- Takes the motor's torque to the lead screw that closes two fingers of a prosthetic hand. The screw turns twice as fast as the gearhead.
- Mates with a stainless steel pinion on the screw: module 0.4, 20 teeth, 20°, axis 12 mm away.
- Sits on the gearhead's 3 mm shaft, which has a flat 1.1 mm from its axis.
- Along that shaft, from the gearhead's face: a wall ends at 4 mm, and the shaft at 10.7 mm.
- A neighbouring gear's teeth come within 10 mm of this axis.
- At most 95 mN m, about 650 rpm, both directions. Must come off for service.
- 20 a year; thin oil.

Twice the pinion's 20 teeth makes 40, and at module 0.4 the pitch radii of 8 and 4 mm add up to the 12 mm between the axes. The tips reach 8.4 mm, clear of the neighbour at 10.

The tooth load is small: 95 / 8 = 12 N, or about 26 MPa at the root of teeth 3 mm wide. Brass C360 carries that, cuts cleanly and runs well against stainless steel. The blank is turned and the teeth are hobbed, 0.04 mm thinner than nominal for backlash.

A 3 mm rim has no room for a screw beside its teeth, so a hub 7.6 mm across and 3.5 mm long stands on the side away from the wall. An M2 set screw in its middle presses on the shaft's flat, and comes out for service. Rim and hub are 6.5 mm together and end flush with the shaft when the wheel runs 0.2 mm off the wall.

The part in CadQuery (millimetres):

```python
"""Screw wheel. Z runs along the shaft, away from the gearhead; z = 0 is the rim's face beside the wall, 4.2 mm from the gearhead's face."""

import math
import cadquery as cq

WIDTH = 16
RUN_HOLE = 3.03
BACKLASH = 0.04
GEAR_W = 3
HUB_L = 3.5
SCREW_MODULE, SCREW_TEETH = 0.4, (40, 20)


def sin(a):
    return math.sin(math.radians(a))


def cos(a):
    return math.cos(math.radians(a))


def polar(r, a):
    return (r * cos(a), r * sin(a))


GEAR_SCREW = GEAR_W + HUB_L / 2


def gear_outline(module, teeth):
    """Involute teeth of 20 degrees, the first on X."""
    pitch = module * teeth / 2
    base, root, tip = pitch * cos(20), pitch - 1.25 * module, pitch + module

    def involute(r):
        a = math.acos(min(base / r, 1))
        return math.degrees(math.tan(a) - a)

    def flank(r, middle, side):
        half = 90 / teeth - math.degrees(BACKLASH / 2 / pitch) + involute(pitch) - involute(r)
        return polar(r, middle + side * half)

    outline = cq.Workplane("XY").moveTo(*flank(root, 0, -1))
    for k in range(teeth):
        middle = 360 * k / teeth
        outline = (
            outline
            .threePointArc(flank(pitch, middle, -1), flank(tip, middle, -1))
            .lineTo(*flank(tip, middle, 1))
            .threePointArc(flank(pitch, middle, 1), flank(root, middle, 1))
        )
        if k < teeth - 1:
            outline = outline.lineTo(*flank(root, middle + 360 / teeth, -1))
    return outline.close()


teeth = SCREW_TEETH[0]
hub = min(7.6, SCREW_MODULE * (teeth - 3))

gear = (
    gear_outline(SCREW_MODULE, teeth)
    .extrude(GEAR_W)
    .union(cq.Workplane("XY").workplane(offset=GEAR_W).circle(hub / 2).extrude(HUB_L))
    .cut(cq.Workplane("XY").circle(RUN_HOLE / 2).extrude(GEAR_W + HUB_L))
    .cut(cq.Workplane("YZ", origin=(0, 0, GEAR_SCREW)).circle(2 / 2).extrude(WIDTH))
)

result = gear
```
